On a parking crane, a frame that lifts the car slides up and down with its two upright pins. Each pin runs in a flanged bush near one end of the carrier. This part holds one bush. The pin's axis is the datum.
- Carrier: two side plates, with inner faces 293 mm either side. An end plate stands 65 mm outward.
- Bush: body 70 mm across, hanging through the part; flange 120 mm across, lying on top.
- Two M8 bolts hold the flange, 47 mm either side, toward the side plates.
- At assembly the bush must shift 1.5 mm any way to find its pin.
- Load: 3.5 kN along the carrier, 100 mm above the part, when the carrier brakes.
- Yearly number: 40.

The bush needs a flat seat between the two side plates. A plate of S355, 586 mm long, 140 mm wide and 12 mm thick, spans them and is welded to both.

Braking twists it. 3.5 kN at 106 mm above its middle is 0.37 kN m, half to each side, so the shear is 3 x 186,000 / (140 x 12²) = 28 MPa.

Its outer edge touches the end plate, 65 mm from the pin. Inward it runs 75 mm, so the whole 120 mm flange is supported.

The hole is 73 mm wide for a 70 mm body, which gives the 1.5 mm of shift. The welded carrier can therefore stay unmachined: the bush is moved to its pin and then clamped. The M8 threads are tapped through the full 12 mm. Outline and large hole come off the laser in one go, and the plate is painted with the carrier.

The part in build123d (millimetres):

```python
"""Bush shelf."""

from build123d import *

Z = Vector(0, 0, 1)
SIDES = (-1, 1)
CARRIER_L = 3960
CARRIER_IN = 293
BULKHEAD_T = 10
GUIDE_PIN_X = 1905
BUSH_D = 70
BUSH_BOLT = 47
BUSH_SHELF = (140, 12)
BUSH_SHIFT = 1.5


def oblong(x0, x1, y0, y1):
    return [(x0, y0), (x1, y0), (x1, y1), (x0, y1)]


def plate(outline, thick, holes=(), slots=(), corner=0, edge=0):
    """A flat plate about z = 0. holes: diameter and places; slots: length, width and places; edge: the chamfer round both faces."""
    with BuildPart() as piece:
        with BuildSketch(Plane.XY.offset(-thick / 2)) as face:
            Polygon(*outline, align=None)
            if corner:
                fillet(face.vertices(), corner)
            for d, places in holes:
                with Locations(*places):
                    Circle(d / 2, mode=Mode.SUBTRACT)
            for length, width, places in slots:
                with Locations(*places):
                    SlotOverall(length, width, mode=Mode.SUBTRACT)
        extrude(amount=thick, dir=Z)
        if edge:
            chamfer([rim for side in piece.faces().filter_by(Plane.XY) for rim in side.outer_wire().edges()], edge)
    return piece.part


outer = CARRIER_L / 2 - BULKHEAD_T - GUIDE_PIN_X

result = plate(oblong(outer - BUSH_SHELF[0], outer, -CARRIER_IN, CARRIER_IN), BUSH_SHELF[1], [(BUSH_D + 2 * BUSH_SHIFT, [(0, 0)]), (8, [(0, s * BUSH_BOLT) for s in SIDES])])
```
